We need the moving jaw of a toy robot's claw. It should look like three fingers side by side. A child sets it by hand, and it must stay put while holding a 10 g toy, 8 to 15 mm thick, against a fixed thumb.

The datum is the pivot axis, which runs fore and aft, at mid-width.
- The palm has a post tapering from 4.6 to 4.3 mm toward the back. Two cheeks with 7.6 mm faces stand 16 mm apart, and a screw from behind draws them together.
- Under the pivot the palm has a slot 16.6 mm wide fore and aft. Its ends stop a shank 6.4 mm wide at 13° inward of straight down (shut) and 17° outward (open). Round the slot, the palm's underside reaches 6 mm below the pivot.
- The thumb is 14 mm wide. Its gripping edge runs from 22.6 inward and 8.2 down to 30.3 inward and 12.8 down.

100,000 a year.

Friction has to hold the jaw, so its eye is 16 mm long and the screw pinches it between the cheeks. The toy weighs 0.1 N and sits about 24 mm from the pivot, so it asks only 2.4 mN m. The bore tapers with the post and keeps about 0.2 mm of play.

The shank is 6.4 mm wide, since it meets both stops. A solid shank would put a lump about 6 mm thick between the bore and the jaw's core, among walls of 1.2 mm; it would sink at the stop faces or hold voids, and cool far longer than the rest. So the shank has a pocket from behind, 3.4 mm wide and 14.5 mm deep, from 4.1 to 7.3 mm from the pivot, which leaves 1.3 to 2 mm all round. Below it the jaw hooks inward under the thumb. Shut, it leaves about 6.5 mm, less than the thinnest toy. Opened by 30°, its tip moves about 16 mm, which admits the thickest.

Three separate fingers would mean three thin arms. One body 18 mm wide, with its middle 6 mm standing 0.5 mm proud, gives the look and is stiffer.

It is injection-moulded ABS, coloured right through. A core from behind leaves walls of about 1.2 mm, 1.8 mm in the proud strip, and a closed front face. Bore, core and pocket draw along the pivot axis, so no side core is needed.

The model, in CadQuery:

```python
"""Finger. Three fingers in one, the middle one proud, cored from behind.

In the result the pivot axis runs along Z at X = -15.3, Y = 117. X points inward, Y up, and Z forward from mid-width.
All is drawn with X outward, and mirrored at the end.
"""

import math
import cadquery as cq


def polar(at, radius, angle):
    return at[0] + radius * math.cos(math.radians(angle)), at[1] + radius * math.sin(math.radians(angle))


DRAFT = 1.0
BOSS_DRAFT = 0.6
TALL = 45
POST_D = 4.6
CLAW_AT = (15.3, 117)
CLAW_EYE_R = 4.1
CLAW_NECK = 6.4
CLAW_AIM = -103
FINGER_Z = 8
FINGER = ((16.7, 109.6), (15, 102.4), (10, 97.8), (5.5, 97), (1.2, 92.8), (-9.5, 92.5), (-11.5, 96), (-9.8, 99.6), (-0.5, 98.7), (6.5, 103.5), (9.5, 110.3))
KNUCKLES = ((12, 104.2), (-11, 126.5))
KNUCKLE_D = 4.4


def outline(points, z=0, grow=0):
    """The closed wire through these points at height z, moved outward by grow."""
    flat = [cq.Vector(x, y, z) for x, y in points]
    turn = math.copysign(1, sum(a.x * b.y - b.x * a.y for a, b in zip(flat, flat[1:] + flat[:1])))
    moved = []
    for before, here, after in zip(flat[-1:] + flat, flat, flat[1:] + flat[:1]):
        a, b = (cq.Vector(d.y, -d.x, 0).normalized() * turn for d in (here - before, after - here))
        moved.append(here + (a + b) * (grow / (1 + a.dot(b))))
    return cq.Wire.makePolygon(moved, close=True)


def prism(points, z0, z1, grow=0, draft=DRAFT, level=None):
    """An outline drawn from z0 to z1. It has its size at level, and narrows upward by draft."""
    def lean(z):
        return grow - (z - (z0 if level is None else level)) * math.tan(math.radians(draft))

    return cq.Workplane(obj=cq.Solid.makeLoft([outline(points, z, lean(z)) for z in (z0, z1)], True))


def peg(at, d, z0, z1=TALL, draft=0):
    """A round pin or hole, d across at z0, that narrows upward by draft."""
    top_r = d / 2 - (z1 - z0) * math.tan(math.radians(draft))
    return (
        cq.Workplane("XZ")
        .polyline([(0, z0), (d / 2, z0), (top_r, z1), (0, z1)])
        .close()
        .revolve(360, (0, 0, 0), (0, 1, 0))
        .translate((at[0], at[1], 0))
    )


def claw_neck(opened, reach=8.5):
    """The finger's shank, turned open by so many degrees: its closing side first, from the pivot outward."""
    aim = CLAW_AIM + opened
    return [polar(polar(CLAW_AT, along, aim), way * CLAW_NECK / 2, aim + 90) for along, way in ((0, -1), (reach, -1), (reach, 1), (0, 1))]


# the shank's pocket, between the eye and the jaw's core
shank_pocket = prism(claw_neck(0, 8.8), -FINGER_Z - 2, FINGER_Z - 1.5, -1.5, BOSS_DRAFT, -FINGER_Z).cut(
    peg(CLAW_AT, 2 * CLAW_EYE_R, -FINGER_Z - 2, draft=-BOSS_DRAFT)
)

finger = (
    prism(FINGER, 0, FINGER_Z + 1, -0.3)
    .union(prism(FINGER, 0, 3, 0.2))
    .union(prism(claw_neck(0), 0, FINGER_Z))
    .union(peg(CLAW_AT, 2 * CLAW_EYE_R, 0, FINGER_Z, DRAFT))
    .mirror("XY", union=True)
    .union(peg(KNUCKLES[0], KNUCKLE_D, FINGER_Z, FINGER_Z + 1.7, 10))
    .cut(prism(FINGER, -FINGER_Z - 2, FINGER_Z - 0.3, -1.5, BOSS_DRAFT))
    .cut(peg(CLAW_AT, POST_D - 0.1, -FINGER_Z - 1, FINGER_Z + 1, -BOSS_DRAFT))
    .cut(shank_pocket)
    .mirror("YZ")
)

result = finger
```
